A toy robot's head turns by hand, 30° each way, on this piece, which is laid between two body halves before they close. Heights are from the top of the body's roof. The roof is 2 mm thick with a 7.2 mm hole. A 1.2 mm shelf, centred 20.9 mm down, has a 7.1 mm seat centred 0.2 mm behind the axis, sprung leaves 3.38 mm behind the axis, and a front notch that stops a 3 mm wide key reaching 6.5 mm from the axis. Above, two head halves close from the sides on a crossbar 15.3 mm up. Their 3.6 mm sockets start 4.1 mm from the axis and end at 9 mm, and the opening between them is 8.2 mm wide and 4.6 mm deep. The head's underside is 10 mm up, and the roof's saddle is 32.4 mm wide. The child may lift the 320 g robot by its head. Yearly need: 100,000.

The neck has to turn with some drag, stop at 30° and not pull out. A 7 mm stem runs through both seats, and the leaves are drawn 0.12 mm into it. The seat's front edges, beside the notch, push it about 0.11 mm further back, so the leaves give by about 0.23 mm, which brakes the head. A 9.6 mm collar under the roof takes the pull when the robot is lifted by its head. A 9 mm bead below the shelf backs it up, and a 3 mm key meets the notch's ends. The slide's draft trims the key to about 2.7 mm beyond 4.8 mm from the axis, so its inner part takes the stop.

The crossbar is 3.5 mm thick and runs clear in its sockets. Four short crush ribs at each root stand 0.1 mm over the socket's diameter and take up the scatter of both mouldings.

Between body and head, an oval cushion, a waist and a thin collar, 30.8 mm wide, fill the gap. Solid, they would sink, so a slide from below cores the stem, cushion and waist. The stem keeps a wall of about 1.5 to 1.7 mm. The coring does not reach everywhere: the cushion is still 4.6 mm thick at its two ends and the waist 3.6 mm in front and behind, so both may show sinks. They need a long holding pressure, and the first mouldings must be looked at there. The post under the bar, 4.4 mm thick and solid, is hidden in the head. The part is moulded in ABS and parted through stem and bar.

The model, in FreeCAD:

```python
"""Neck."""

import math
import FreeCAD as App
import Part
from FreeCAD import Vector

RIB_DRAFT = 0.6
PEG_PLAY, PEG_CRUSH, PEG_CREST, PEG_RIB_L = 0.1, 0.05, 0.1, 1.5  # a peg in the head runs clear in its socket, and four short crush ribs hold it with about 25 N
LAND = 2.8  # the straight length of each end of the crossbar; the rest of it tapers
NECK_Z = 89.3
HEAD_Z = 116.8
ROOF_Z = 87.6
STEM_D, STEM_L, BEAD_D = 7, 24, 9
SHELF_Z = 68.4
SHELF_T = 1.2
KEY_W = 3
KEY_R = 6.5
BAR_Z, BAR_D, BAR_L, NECK_POST_X, NECK_POST_T = -12.2, 3.6, 17, 4, 4.4
CUSHION = [(12.6, 0.3), (15.4, 3), (12.8, 5.7)]
WAIST = [(8.4, 6), (8.4, 7.3)]
NECK_COLLAR = [(13.4, 7.8), (15.4, 9.2), (15, 9.6)]
NECK_OVAL = 0.63


def slope(angle):
    return math.tan(math.radians(angle))


def inset(corners, by):
    """An anticlockwise outline, moved inward."""
    points = [Vector(x, y, 0) for x, y in corners]
    moved = []
    for k, point in enumerate(points):
        into = (point - points[k - 1]).normalize()
        out = (points[(k + 1) % len(points)] - point).normalize()
        point = point + Vector(0, 0, 1).cross(into + out) * (by / (1 + into.dot(out)))
        moved.append((point.x, point.y))
    return moved


def outline(corners, z=0):
    """The wire round corners (x, y)."""
    return Part.makePolygon([Vector(x, y, z) for x, y in corners + corners[:1]])


def drafted(corners, root, tip, draft=RIB_DRAFT):
    """A prism along z that has the outline at its tip and grows toward its root."""
    ends = [outline(inset(corners, -abs(tip - root) * slope(draft)), root), outline(corners, tip)]
    return Part.makeLoft(ends, True, True)


def pin(d, z0, z1):
    """A round pin on the z axis."""
    return Part.makeCylinder(d / 2, abs(z1 - z0), Vector(0, 0, min(z0, z1)))


def block(x0, x1, y0, y1, z0, z1):
    return Part.makeBox(x1 - x0, y1 - y0, z1 - z0, Vector(x0, y0, z0))


def ribbed_peg(z, d, root, tip):
    """A peg along +x for a socket of that diameter. It tapers to its tip, and four crush ribs at its root take up the scatter of both mouldings."""
    core, ridge = d - PEG_PLAY, d / 2 + PEG_CRUSH + PEG_CREST / 2
    land = root + LAND
    along = Vector(1, 0, 0)
    foot = Vector(root, 0, z)
    squares = []
    for r, x in ((ridge, root), (ridge, root + PEG_RIB_L), (core / 2 - 0.05, land)):
        squares.append(Part.makePolygon([Vector(x, r * a, z + r * b) for a, b in ((1, 0), (0, 1), (-1, 0), (0, -1), (1, 0))]))
    ribs = Part.makeLoft(squares, True, True).common(Part.makeCylinder(d / 2 + PEG_CRUSH, LAND, foot, along))
    shank = Part.makeCylinder(core / 2, LAND, foot, along)
    taper = Part.makeCone(core / 2, core / 2 - (tip - land) * slope(12), tip - land, Vector(land, 0, z), along)
    return shank.multiFuse([taper, ribs]).removeSplitter()


def neck_pockets():
    """What a slide cores out of the neck from below: the stem, and the cushion and the waist on each side of it."""
    cushion, waist = [(10.8, 1.2), (8.6, 3.8), (5, 5.7), (1.6, 6.3), (1.6, 5.1), (2.3, 5.1), (5.2, 2)], [(7.1, 1.5), (5.4, 1.8)]
    top = NECK_COLLAR[-1][1] - 1.6
    pockets = []
    for quarter, root, tip in ((cushion, -STEM_L - 10, CUSHION[-1][1] - 1.5), (waist, 2, top)):
        pockets.append(drafted(quarter + [(x, -y) for x, y in quarter[::-1]], root, tip))
    pocket = pockets[0].fuse(pockets[1]).removeSplitter()
    length = top + STEM_L + 10
    r = (STEM_D - 3.6) / 2
    bore = Part.makeCone(r + length * slope(RIB_DRAFT), r, length, Vector(0, 0, -STEM_L - 10))
    return [pocket, pocket.mirror(Vector(0, 0, 0), Vector(1, 0, 0)), bore]


def neck_blank():
    bar_z = HEAD_Z + BAR_Z - NECK_Z
    cushion, waist, collar = [[Vector(x, 0, z) for x, z in points] for points in (CUSHION, WAIST, NECK_COLLAR)]
    flare = Part.BSplineCurve()
    flare.interpolate(Points=[waist[-1]] + collar[:2], InitialTangent=Vector(1, 0, 0.06), FinalTangent=Vector(1, 0, 1))
    side = Part.makePolygon([cushion[-1]] + waist)
    rest = Part.makePolygon(collar[1:] + [Vector(0, 0, NECK_COLLAR[-1][1] + 0.3), Vector(0, 0, CUSHION[0][1] - 0.2), cushion[0]])
    profile = Part.Wire([Part.Arc(*cushion).toShape()] + side.Edges + [flare.toShape()] + rest.Edges)
    body = Part.Face(profile).revolve(Vector(0, 0, 0), Vector(0, 0, 1), 360)
    oval = App.Matrix()
    oval.scale(1, NECK_OVAL, 1)
    body = body.transformGeometry(oval)
    # Stem with the collars above and below the body's roof, its key and its bead
    parts = [
        pin(STEM_D, 1, -STEM_L + 1),
        pin(BEAD_D - 0.2, 1, 0.05),
        pin(BEAD_D + 0.6, ROOF_Z - NECK_Z - 0.7, ROOF_Z - NECK_Z - 2.1),
        pin(BEAD_D, SHELF_Z - NECK_Z - SHELF_T / 2 - 0.6, -STEM_L),
        block(-KEY_W / 2, KEY_W / 2, 0, KEY_R, -STEM_L + 0.5, SHELF_Z - NECK_Z + 2),
    ]
    # Post and the bar that the head closes on
    parts.append(block(-NECK_POST_X, NECK_POST_X, -NECK_POST_T / 2, NECK_POST_T / 2, WAIST[-1][1], bar_z + BAR_D / 2 + 0.4))
    peg = ribbed_peg(bar_z, BAR_D, NECK_POST_X, BAR_L / 2)
    parts += [peg, peg.mirror(Vector(0, 0, 0), Vector(1, 0, 0))]
    for part in parts:
        body = body.fuse(part).removeSplitter()
    return body


neck = neck_blank()
for pocket in neck_pockets():
    neck = neck.cut(pocket)

result = neck.removeSplitter()
Part.show(result)
```
